For a powered hand we need the outer end of the little finger: middle and end phalanx as one rigid piece, 12 a year. It should reach about 28 mm past the middle joint and look and grip like a slightly curled finger.

It goes onto a metal lever that turns on that joint. Measured from the joint's axis, the lever's tang leans 22° toward the palm. It is 8.3 mm wide, 5 mm thick at the root and 3.4 mm at its rounded end, 16.2 mm out. The lever's shoulder lies at 6 mm. The finger behind it is 12 mm wide.

A sprung link closes this finger, so the grip presses the pad with only about 8 N. Expect knocks against tables.

With 8 N on the pad, strength is no issue; shape and weight decide. Printed PA12 is light and tough enough for knocks, and gives the curved form without a mould.

The piece starts on the lever's shoulder at 6 mm and follows its 22° lean. At 14 mm it bends a further 15°, so that the pad faces what the finger closes on. The section swells to 12.2 × 11 mm near the root, about the finger's own width, and tapers to 6 × 4.4 mm at the end.

Inside is a pocket that follows the tang with 0.1 mm all round for adhesive. Its mouth is widened, so that the glue isn't scraped off as the tang goes in. At the mouth the side walls are still 1.25 mm thick. The two corners on the back of the finger are the weak spot: there the widening leaves only 0.4 mm at the very rim, and 1 mm half a millimetre further in, so the rim may chip there. That must change before printing: widen only the middle 6 mm of the 8.5 mm wide mouth, and these corners keep 1 mm at the rim too.

The end phalanx has three grooves, 1.6 mm wide, on the front and on the back. The middle phalanx is too short for any.

The model, in build123d:

```python
"""Little fingertip."""

from math import acos, atan2, cos, hypot, pi, sin, tan
from build123d import *

TONGUE_WIDTH = 8.3
TIP_SEAT = 6
TIP_TANG = (2.5, 1.7, 14.5)
TIP_ANGLE = 27
TIP_LENGTH = {"index": 39, "middle": 46, "little": 28}
CUT = Mode.SUBTRACT


def outline(points):
    """A polygon; a third number rounds that corner."""
    corners = []
    for k, (x, y, *r) in enumerate(points):
        here = Vector(x, y)
        back, on = ((Vector(*points[i % len(points)][:2]) - here).normalized() for i in (k - 1, k + 1))
        half = acos(max(-1, back.dot(on))) / 2
        corners.append([here + back * (r[0] / tan(half)), here + (back + on).normalized() * (r[0] / sin(half) - r[0]), here + on * (r[0] / tan(half))] if r and r[0] else [here])
    return closed(corners)


def belt(circles):
    """The outline of a belt laid anticlockwise round circles (x, y, r); a negative radius presses it in from outside."""
    ways = [atan2(b[1] - a[1], b[0] - a[0]) - acos((a[2] - b[2]) / hypot(b[0] - a[0], b[1] - a[1])) for a, b in zip(circles, circles[1:] + circles[:1])]
    corners = []
    for k, (x, y, r) in enumerate(circles):
        sweep = (ways[k] - ways[k - 1]) % (2 * pi) - (2 * pi if r < 0 else 0)
        corners.append([Vector(x + r * cos(ways[k - 1] + sweep * f), y + r * sin(ways[k - 1] + sweep * f)) for f in ((0, 0.5, 1) if r else (0,))])
    return closed(corners)


def closed(corners):
    edges = []
    for corner, following in zip(corners, corners[1:] + corners[:1]):
        if len(corner) == 3:
            edges.append(Edge.make_three_point_arc(*corner))
        if (corner[-1] - following[0]).length > 1e-6:
            edges.append(Edge.make_line(corner[-1], following[0]))
    return Face(Wire(edges))


def square(x0, x1, y0, y1, r=0):
    return outline([(x0, y0, r), (x1, y0, r), (x1, y1, r), (x0, y1, r)])


def sheet_plane(axis, lo, hi):
    """Sketches are drawn in (y, z) across x, in (x, z) across y and in (x, y) across z."""
    return {"x": Plane.YZ.offset(lo), "y": Plane.XZ.offset(-hi), "z": Plane.XY.offset(lo)}[axis]


def slab(sketches, axis, lo, hi, mode=Mode.ADD, at=Location()):
    """Extrudes sketches between two stations on an axis."""
    plane = at * sheet_plane(axis, *sorted((lo, hi))).location
    extrude([plane * face for face in (sketches if isinstance(sketches, list) else [sketches])], abs(hi - lo), dir=Plane(plane).z_dir, mode=mode)


def on_tip(across, along):
    """(y, z) of a point in the middle phalanx, which leans toward the palm."""
    return tuple((Rot(5 - TIP_ANGLE, 0, 0) * Pos(0, across, along)).position)[1:]


def tip_tang(play=0):
    root, end, reach = TIP_TANG
    return belt([(*on_tip(-root - play, TIP_SEAT - 1), 0), (*on_tip(root + play, TIP_SEAT - 1), 0), (*on_tip(0, reach), end + play)])


length = TIP_LENGTH["little"]

knee, nail = length - 14, length - 0.5
lean, bent = Rot(-TIP_ANGLE + 5, 0, 0), Rot(-TIP_ANGLE + 5, 0, 0) * Pos(0, 0, length - 14) * Rot(-15, 0, 0)
rows = [(lean * Pos(0, 0.3, TIP_SEAT), 11, 10), (lean * Pos(0, 0.3, 7.5), 12.2, 11), (lean * Pos(0, 0, knee) * Rot(-7, 0, 0), 12, 9.4), (bent * Pos(0, 0, 7), 10.4, 8.8),
        (bent * Pos(0, 0, nail - knee - 1.3), 8.6, 7), (bent * Pos(0, 0, nail - knee + 0.3), 6, 4.4)]
with BuildPart() as tip:
    loft([place * square(-width / 2, width / 2, -depth / 2, depth / 2, 0.3 * depth) for place, width, depth in rows], ruled=True)
    lead_in = outline([on_tip(side * (TIP_TANG[0] + more), TIP_SEAT + along) for side, more, along in ((-1, 1.2, -0.1), (1, 1.2, -0.1), (1, -0.3, 1.4), (-1, -0.3, 1.4))])
    slab([tip_tang(0.1), lead_in], "x", -TONGUE_WIDTH / 2 - 0.1, TONGUE_WIDTH / 2 + 0.1, CUT)
    for side in (-1, 1):
        if knee > 16:
            slab([belt([(x, 11.5, 1), (x, knee - 2.6, 1)]) for x in (-2.9, 0, 2.9)], "y", side * 3.6, side * 8, CUT, lean)
        slab([belt([(1.2 * x, 2.5, 0.8), (x, 10, 0.8)]) for x in (-2.3, 0, 2.3)], "y", side * 3, side * 8, CUT, bent)

result = tip.part
```
